An upright disc carries twenty tool pockets, evenly spaced, past a changer. The lowest pocket slides 200 mm outward to be served.

Radii from the axis:

- Each pocket, of glass-filled nylon, has two T-shaped runners: necks 5.75 wide, wings 20 wide, 8.25 between wing and foot. At rest they cover radii 164 to 204 and 252 to 272. They must go in without tools, up to 44 further inward; a track then keeps them out there.
- Hub: 40 spigot, 6 long; six M8 on a 63 circle, screwed from the front.
- Hexagon keys up to 10 across flats must reach screws behind the disc, at radii 196, 323, 332, 397, 402 and 464.

There is room up to radius 511; just outside it pass the keys to two more screws, at radii 516 and 517. Pocket and tool weigh up to 3.5 kg; the drive gives 250 N m at its peak. Coolant mist. 400 a year.

The pockets slide with only 0.25 mm of play across the plate, so the disc has to stay flat after twenty long slots are cut. Tooling plate is stress relieved and does; 8 mm fits the runners.

**Slots.** They are 6 mm wide and run to radius 475, for the full 200 mm stroke. The disc ends at 508, so a 33 mm rim ties the strips between them together.

**Gates.** Two openings 22 mm wide in each slot let the runners' wings through, 44 mm inward from their rest. On its way out the inner runner crosses the outer gate, but it is 40 mm long and the gate 23 mm, so it cannot drop out. Between neighbouring inner gates about 16 mm of metal remains.

**Key holes.** Holes of 24 mm at four radii serve all six screws. They lie midway between slots, in opposite pairs, so half a turn always brings one round.

One routing program is repeated for each slot. Glass-filled nylon would wear bare aluminium, so the disc is hard anodised; paint is kept off the pockets' ways.

CAD program (CadQuery, mm):

```python
"""Carousel disc, laid flat with its front down. z = 0 is the plane of the tools' axes, 44 above the disc's rear face; the lowest pocket's slot points to -y."""

import cadquery as cq

POCKETS = 20
POCKET_R = 344
POCKET_STROKE = 200
POCKET_FOOT = (36, 180)
DISC_R, DISC_FACE, DISC_T = 508, -44, 8
KEY_HOLE, KEY_HOLE_RS = 24, (196, 328, 400, 463)  # diameter and radii; through them a key reaches the screws behind the disc
POCKET_RUNNERS, POCKET_ENTRY = [(72, 92), (140, POCKET_FOOT[1])], 44  # from and to, along the pocket; how far inward the gates lie
DISC_SLOT = 6
RUNNER_W = 20
SCREW_CLEARANCE, SCREW_HEAD = 9, 13  # M8 cap screws

near, far = POCKET_R - POCKET_FOOT[1] - 10, POCKET_R - POCKET_RUNNERS[0][0] + POCKET_STROKE
base = cq.Workplane("XY", origin=(0, 0, DISC_FACE - DISC_T))

disc = (
    base.circle(DISC_R)
    .circle(20)
    .extrude(DISC_T)
    .polarArray((near + far) / 2, -90, 360, POCKETS)
    .slot2D(far - near + DISC_SLOT, DISC_SLOT)
    .cutBlind(DISC_T)
)

for start, end in POCKET_RUNNERS:
    gates = (
        base.polarArray(POCKET_R - POCKET_ENTRY - (start + end) / 2, -90, 360, POCKETS)
        .rect(end - start + 3, RUNNER_W + 2)
        .extrude(DISC_T)
        .edges("|Z")
        .fillet(3)
    )
    disc = disc.cut(gates)

for r in KEY_HOLE_RS:
    key_holes = base.polarArray(r, 180 / POCKETS - 90, 360, 2).circle(KEY_HOLE / 2).extrude(DISC_T)
    disc = disc.cut(key_holes)

# Clearance holes, counterbored from below
disc = (
    disc.faces("<Z")
    .workplane(origin=(0, 0, 0))
    .polarArray(63 / 2, 0, 360, 6)
    .cboreHole(SCREW_CLEARANCE, SCREW_HEAD + 1, 3)
)

result = disc
```
